A powered hip joint moves the wearer's right thigh through this arm, which must also swivel so that the knees can part. 350 a year.

From the hip axis, with x forward, z up and y outward from the drive's mounting face:
- Upper end: a plain bearing, bore 20 mm, on a line at y = 38 that runs back and 15 degrees down. It lies 74 to 104 mm from the hip axis. A thrust ring ends at 62 mm.
- A fixed 5 mm pin crosses that line at 69 mm, parallel to the hip axis. It must keep the arm in and end its swing at 5 degrees inward and 25 outward.
- Lower end: a socket, bore 20.1 mm, at y = -18, z = -257, open to the rear at x = -72, with its floor at x = -36. A 5 mm pin crosses it at x = -50, parallel to the hip axis.
- Load: 130 N forward, at y = -113, z = -257.

Both ends want a 20 mm round, and they point different ways, so the arm is one bent tube. It leaves the bearing backwards, turns down 153 mm from the hip axis, and turns forward into the socket at x = -116. Both bends have a 40 mm radius. That is only twice the diameter, so the tube is bent in the softer T4 temper on a mandrel and aged to T6 afterwards.

The worst section is at the bearing's mouth. With the arm swung 5 degrees inward, the load acts about 215 mm below it and 175 mm to the side, which makes 36 N m. With a 2 mm wall that is 36,000 / 450 mm³ = 80 MPa, well inside what 6061-T6 bears.

The first 45 mm are cut to 19.9 mm, so that the tube turns freely in the bearing. The load pushes it against the thrust ring. The fixed pin runs in a slot through both walls, whose ends stop the swing. The slot lies beyond the bearing, where the bending has gone. A plain 5 mm hole takes the lower pin.

The part in OpenSCAD (millimetres):

```openscad
/*
Thigh tube right.

The origin is in the wearer's middle, level with the suit's lowest point; x is forward, z up, and outward is -y.
The brief's datum, where the hip axis meets the drive's mounting face, lies at (0, -208, 367).
*/

$fn = 96;
BEND_FN = 144;
eps = 0.01;

CUFF_Z = 110;  // the cuffs above the suit's lowest point
THIGH_L = 257;  // the hip axis above the cuffs
HIP_Z = CUFF_Z + THIGH_L;
HIP_Y = 208;  // the drive's mounting face from the wearer's middle
RIGHT = -1;
SNOUT_ANGLE = 195;  // the bearing's line, from straight ahead and upward
SPREAD = [-5, 25];  // each thigh tube swivels in its hub, so that the knees can part
TUBE_Z = 38;
SOCKET_X1 = 104;
SOCKET_DEEP = 43.5;
SWIVEL_RING_T = 1.5;
JOURNAL_D = 19.9;
JOURNAL_L = 45;
CROSS_PIN_D = 5;
HUB_PIN_X = 69;
SWING_HOLE = 5.2;
SWING_SLOT = [8.5, 5.4];
TUBE_END_X = SOCKET_X1 - SOCKET_DEEP + SWIVEL_RING_T;
THIGH_D = 20;
THIGH_WALL = 2;
THIGH_BEND = 40;
THIGH_BOW = 153;
THIGH_HEEL_X = -116;
CUFF_Y = 95;
KNUCKLE_X0 = -72;
KNUCKLE_DEEP = 36;
PADDLE_IN = 8.8;
KNUCKLE_PIN_X = -50;
PIVOT_PLAY = 0.15;
THRUST_T = 1.5;
THIGH_PLATE_T = 4;
PAD_T = 5;
CUFF_SIDE = 78;
PLATE_Y = CUFF_Y + CUFF_SIDE + PAD_T / 2 + THIGH_PLATE_T;  // the thigh plate's outer face
KNUCKLE_Y = PLATE_Y + THRUST_T + PIVOT_PLAY + PADDLE_IN;

function unit(v) = v / norm(v);

// A point on the bearing's line, at that distance from the hip axis.
function arm(x) = [x * cos(SNOUT_ANGLE), RIGHT * (HIP_Y + TUBE_Z), HIP_Z + x * sin(SNOUT_ANGLE)];

thigh_path = [
    arm(TUBE_END_X),
    arm(THIGH_BOW),
    [THIGH_HEEL_X, RIGHT * KNUCKLE_Y, CUFF_Z],
    [KNUCKLE_X0 + KNUCKLE_DEEP, RIGHT * KNUCKLE_Y, CUFF_Z]
];

// The drive's frame at the tube: z outward, x along the bearing's line.
module hip() {
    translate(arm(0)) rotate([90, 0, 0]) rotate([0, 0, SNOUT_ANGLE]) children();
}

// Where the hub's pin lies in the thigh tube at that spread: along z, with x along the tube.
module swung_pin(spread) {
    hip() translate([HUB_PIN_X, 0, 0]) rotate([RIGHT * spread, 0, 0]) children();
}

module rod(a, b, d) {
    v = b - a;
    translate(a)
        rotate([0, acos(v[2] / norm(v)), atan2(v[1], v[0])])
            cylinder(d = d, h = norm(v));
}

// A round bend at corner b, on the way from a to c.
module bend(a, b, c, radius, d) {
    u = unit(b - a);
    v = unit(c - b);
    angle = acos(u * v);
    n = unit(v - (u * v) * u);  // towards the bend's centre
    z = cross(u, n);
    o = b - radius * tan(angle / 2) * u + radius * n;
    multmatrix([
        [-n[0], u[0], z[0], o[0]],
        [-n[1], u[1], z[1], o[1]],
        [-n[2], u[2], z[2], o[2]],
        [0, 0, 0, 1]
    ])
        rotate([0, 0, -eps])
            rotate_extrude(angle = angle + 2 * eps, $fn = BEND_FN)
                translate([radius, 0]) circle(d = d);
}

module bent_rod(points, radius, d, over = 0) {
    last = len(points) - 1;
    // how far each straight stops short of its corners; the open ends run over
    short = [for (i = [0 : last])
        i == 0 || i == last ? -over
        : radius * tan(acos(unit(points[i] - points[i - 1]) * unit(points[i + 1] - points[i])) / 2)];
    for (i = [0 : last - 1]) {
        u = unit(points[i + 1] - points[i]);
        rod(points[i] + short[i] * u, points[i + 1] - short[i + 1] * u, d);
    }
    for (i = [1 : last - 1])
        bend(points[i - 1], points[i], points[i + 1], radius, d);
}

// The two ends of the swivel's slot, and the knuckle pin's hole.
module thigh_holes() {
    play = (SWING_HOLE - CROSS_PIN_D) / THIGH_D * 180 / PI;
    for (spread = [SPREAD[0] + play, SPREAD[1] - play])
        swung_pin(spread) cylinder(d = SWING_HOLE, h = THIGH_D + 2, center = true);
    translate([KNUCKLE_PIN_X, RIGHT * KNUCKLE_Y, CUFF_Z])
        rotate([90, 0, 0]) cylinder(d = CROSS_PIN_D, h = THIGH_D + 2, center = true);
}

module journal() {
    hip() translate([TUBE_END_X, 0, 0]) rotate([0, 90, 0])
        difference() {
            translate([0, 0, -1]) cylinder(r = THIGH_D, h = JOURNAL_L + 1);
            translate([0, 0, -2]) cylinder(d = JOURNAL_D, h = JOURNAL_L + 3);
        }
}

module swing_slot() {
    swung_pin((SPREAD[0] + SPREAD[1]) / 2)
        linear_extrude(2 * THIGH_D, center = true)
            hull()
                for (s = [-1, 1])
                    translate([0, s * (SWING_SLOT[0] - SWING_SLOT[1]) / 2]) circle(d = SWING_SLOT[1]);
}

difference() {
    bent_rod(thigh_path, THIGH_BEND, THIGH_D);
    bent_rod(thigh_path, THIGH_BEND, THIGH_D - 2 * THIGH_WALL, over = 1);
    thigh_holes();
    journal();
    swing_slot();  // the slot joins the two holes
}
```
